To lower a farm jack, this part draws two sprung pins out of the bar in turn. Heights are from the upper pin's axis, depths from the bar's middle plane, with the part raised. The pins' 5 × 50 mm cross pins lie 31 mm deep, the upper at height 0, the lower moving between −83 and −33. Each must come back 9 mm, one at a time; the bar's holes are 21 mm apart. The part slides 26 mm down over faces 20 mm deep, past pin bosses 25 mm wide in openings 36 mm wide. A spring housing, 25 mm wide, stands out to 39.5 mm. Its 13.5 mm spring, in a 15 mm trough, presses down with 53 N at height 44, depth 27.5. A latch lifts the part at height 71, depth 46.5 to 50.5; its toe slides under the part from x = −15 to 32.5, measured sideways from the bar's middle. A keeper 31 to 37 mm below the lower pin holds its tail, from 27.7 mm deep. We build 20,000 jacks a year, for outdoor use.

Lifting a cross pin by one end would jam its climbing pin, so two blades straddle the bosses and lift both ends. They are 26.4 mm apart inside and run in the openings beside the bosses.

Each blade has two ramps at 42°. They rise from a depth of 27 mm, which is 1.5 mm clear of a seated cross pin, to 37.5 mm, which draws the pin 9 mm. The upper pin gets only 8.7 mm, 0.3 mm short of the need, as the slide ends with its cross pin on the crest's rounded corner. Its tip leaves the bar after 7 mm, so it still comes free by 1.7 mm. To meet the need, both ramps must start 0.3 mm lower and rise to 38 mm, which is where the head's folds begin; the upper pin then comes back 9.0 mm. The ramps are 52.5 mm apart, two and a half hole pitches. The half pitch makes one pin enter its hole before the other is drawn.

The blades run down to −121 mm, so the keeper holds their tails even with the lower pin at its lowest. At the top a folded head joins them round the spring's housing, 1 mm clear of it. A 12 mm wide tab reaches into the trough as the spring's seat, and a flange out to 53 mm lies over the latch.

All this folds from one piece of 3 mm S355, stamped in dies, with the ramps cut in the flat blank. Zinc plating protects the thin sliding edges.

The model, in CadQuery:

```python
"""Cam bar."""

from math import radians, tan
import cadquery as cq

CAM_GAUGE = (3, 2.5)
PLAY = 0.7
PITCH = 21
BOSS_R = 12.5
POCKET_TOP = 79
CAM_SPRING_L = 35
CAM_BACK = 20.2
CAM_EDGE = 27
CAM_CREST = 37.5
CAM_HEAD = 43.5
CAM_TAIL = -121
RAMP_ANGLE, UPPER_RAMP, LOWER_CAM_END, BLADE_TOP = 42, 15.3, -4.5, 59
LOWER_RAMP = UPPER_RAMP - 2.5 * PITCH  # half a pitch off, so that one pin is in before the other is drawn
TAB_TOP, TAB_W, TAB_Y = POCKET_TOP - CAM_SPRING_L, 12, 22
FLANGE_X, FLANGE_Y, FLANGE_Z, FLANGE_FOOT = (-18, 35), 53, 71, 63
CAM_X, CAM_WEB_Z = BOSS_R + PLAY + CAM_GAUGE[0] / 2, TAB_TOP + CAM_GAUGE[1]


def upright(section, z0, z1):
    """A section in x and y that runs from z0 to z1."""
    return cq.Workplane("XY", origin=(0, 0, z0)).polyline(section).close().extrude(z1 - z0)


def crosswise(x0, x1, *corners):
    """A section in y and z, its corners rounded by their third number, that runs from x0 to x1."""
    body = cq.Workplane("YZ", origin=(x0, 0, 0)).polyline([c[:2] for c in corners]).close().extrude(x1 - x0)
    for y, z, *radius in corners:
        if radius:
            corner = cq.selectors.NearestToPointSelector(((x0 + x1) / 2, y, z))
            body = body.edges(corner).fillet(radius[0])
    return body


def cam_blade():
    run = (CAM_CREST - CAM_EDGE) / tan(radians(RAMP_ANGLE))
    lower, upper = [((CAM_EDGE, foot, 2), (CAM_CREST, foot + run, 2)) for foot in (LOWER_RAMP, UPPER_RAMP)]
    return crosswise(CAM_X - sheet / 2, CAM_X + sheet / 2,
                     (CAM_BACK, CAM_TAIL, 3), (CAM_EDGE, CAM_TAIL, 3), *lower,
                     (CAM_CREST, LOWER_CAM_END, 1.5), (CAM_EDGE, LOWER_CAM_END, 1.5),
                     *upper, (CAM_CREST, BLADE_TOP), (CAM_BACK, BLADE_TOP, 3))


sheet, bend = CAM_GAUGE
inside, outside = CAM_X - sheet / 2, CAM_X + sheet / 2
head_back = CAM_HEAD - sheet

# two blades lift each cross pin by both ends; their head straddles the spring's housing
blade = cam_blade()
web = (
    upright([(-outside, CAM_EDGE), (-outside, CAM_HEAD), (outside, CAM_HEAD), (outside, CAM_EDGE),
             (inside, CAM_EDGE), (inside, head_back), (-inside, head_back), (-inside, CAM_EDGE)],
            CAM_WEB_Z, BLADE_TOP)
    .edges("|Z").edges(">>Y[-2]").fillet(bend)
    .edges("|Z").edges(">Y").fillet(bend + sheet)
)
neck_x = inside - bend - sheet
neck = upright([(-neck_x, head_back), (neck_x, head_back), (neck_x, CAM_HEAD), (-neck_x, CAM_HEAD)],
               BLADE_TOP, FLANGE_FOOT)

# seat of the spring
seat = crosswise(-TAB_W / 2, TAB_W / 2,
                 (TAB_Y, TAB_TOP - sheet), (CAM_HEAD, TAB_TOP - sheet, bend + sheet), (CAM_HEAD, BLADE_TOP),
                 (head_back, BLADE_TOP), (head_back, TAB_TOP, bend), (TAB_Y, TAB_TOP))

# flange that the latch lifts
flange = crosswise(*FLANGE_X,
                   (head_back, FLANGE_FOOT), (CAM_HEAD, FLANGE_FOOT), (CAM_HEAD, FLANGE_Z, bend),
                   (FLANGE_Y, FLANGE_Z), (FLANGE_Y, FLANGE_Z + sheet), (head_back, FLANGE_Z + sheet, bend + sheet))

result = web.union(blade).union(blade.mirror("YZ")).union(neck).union(seat).union(flange)
```
